Insulate the outside of a satellite's end wall, which faces the Sun. Two a year. It must lift off by hand, so that we can unscrew the wall, and must not collect charge.

x runs from the wall's centreline, to the left as seen from outside, z up from the launch plane; mm.
- Wall: x ±504, z 156 to 1454. A cable notch in its top edge reaches down to 1434.
- M5 heads, 8.5 across: x ±492.5 at z 270, 405, 540, 675, 810, 1080, 1348; also (116, 853), (146, 810), (-116, 627), (-146, 670).
- M6 heads, 10 across: x ±275, ±325, ±375, ±425 at z 195; x 0, ±300 at z 520, 1070, 1415; x ±120 at z 225 to 495, every 45.
- Monitor: 184 x 130, centred at (0, 880).
- Sun sensor: 82 square, at (-250, 960).
- Plug: 32 across, at (300, 650).

In vacuum, heat crosses a gap only by radiation, so many thin reflecting layers insulate best. The blanket is a quilt of ten aluminised films under a black conductive cloth, about 2 mm thick. An earthing braid to a wall screw drains its charge; it must be joined to the cloth and to the aluminium of every film, as a film left floating would charge up. Hook-and-loop tape holds the blanket, so it peels off by hand once that one screw is undone, with a key through its hole.

It is cut flat by laser, which makes 49 screw holes and three openings in one pass without a die.

All screw holes are 14 mm. That leaves 2 mm round an M6 head and lets one size serve both screws. The openings for monitor, Sun sensor and plug also leave 2 mm all round, enough for a soft edge without baring much wall.

The outline is 1006 mm wide and starts at z = 157. It stops at 1431, just below the notch, so the cables there stay free.

The model, in CadQuery:

```python
"""Wall blanket, drawn flat: y is the brief's z, and the face at z = 0 is the black cloth, away from the wall."""

import cadquery as cq

PANEL = 25
BODY_Y = 530
INNER_Y = BODY_Y - PANEL
BASE_Z, TOP_Z = 130, 1455  # undersides of the satellite's lowest and highest decks
AVIONICS_Z, PAYLOAD_Z = 560, 1110
FLOOR_Z = BASE_Z + PANEL
POST_D = 25
POST_Y = INNER_Y - POST_D / 2
POST_END_Z = (270, 405, 540, 675, 810, 1080, 1348)
RAIL_HOLE = 40
END_RAIL_AT = (-300, 0, 300)
FLOOR_END_AT = [side * (275 + 50 * k) for side in (-1, 1) for k in range(4)]  # x of the lowest row of M6 heads
THRUST_RIB_AT = 120
THRUST_RIB_SCREW_Z = range(225, 496, 45)
RAIL_LEVELS = ((FLOOR_Z, 1), (AVIONICS_Z, -1), (PAYLOAD_Z, -1), (TOP_Z, -1))  # height of a deck's face, and the way from it to the wall's row of M6 heads: 1 is up
BLANKET_T = 2
BLANKET_GAP = 2
HEAD_HOLE = 14
BLANKET_HEM = 24
SUN_SENSOR_SIZE = (82, 82, 70)
END_SENSOR_AT = (-250, 960)  # the Sun sensor's centre
FOOT = 16
UNITS = {"Radiation monitor": (150, 130, 70)}
MONITOR_Z = 880
ROD_Z = 740
ROD_TURN = 35
ROD_SADDLE = 160
ARMING_AT = (300, 650)


def four(x, y):
    return [(i * x, j * y) for i in (-1, 1) for j in (-1, 1)]


WALL_RIB_SCREWS = [(side * THRUST_RIB_AT, z) for side in (1, -1) for z in THRUST_RIB_SCREW_Z]
END_POST_SCREWS = [(side * POST_Y, z) for side in (1, -1) for z in POST_END_Z]
END_WALL_RAIL_SCREWS = [(y, FLOOR_Z + RAIL_HOLE) for y in FLOOR_END_AT] + [(y, z + way * RAIL_HOLE) for z, way in RAIL_LEVELS[1:] for y in END_RAIL_AT]
ROD_SCREWS = four(ROD_SADDLE, 26)

length, width, _ = UNITS["Radiation monitor"]
half, room = INNER_Y - BLANKET_GAP, 2 * BLANKET_GAP
bottom, top = FLOOR_Z + BLANKET_GAP, TOP_Z - BLANKET_HEM

blanket = (
    cq.Workplane("XY")
    .moveTo(0, (bottom + top) / 2)
    .rect(2 * half, top - bottom)
    .moveTo(0, MONITOR_Z)
    .rect(length + 2 * FOOT + 2 + room, width + room)
    .moveTo(*END_SENSOR_AT)
    .rect(SUN_SENSOR_SIZE[0] + room, SUN_SENSOR_SIZE[1] + room)
    .pushPoints(END_POST_SCREWS + END_WALL_RAIL_SCREWS + WALL_RIB_SCREWS)
    .circle(HEAD_HOLE / 2)
    .moveTo(*ARMING_AT)
    .circle((32 + room) / 2)
    .extrude(BLANKET_T)
)

rod_heads = (
    cq.Workplane("XY", origin=(0, ROD_Z, 0))
    .transformed(rotate=(0, 0, ROD_TURN))
    .pushPoints(ROD_SCREWS)
    .circle(HEAD_HOLE / 2)
    .extrude(BLANKET_T)
)

result = blanket.cut(rod_heads)
```
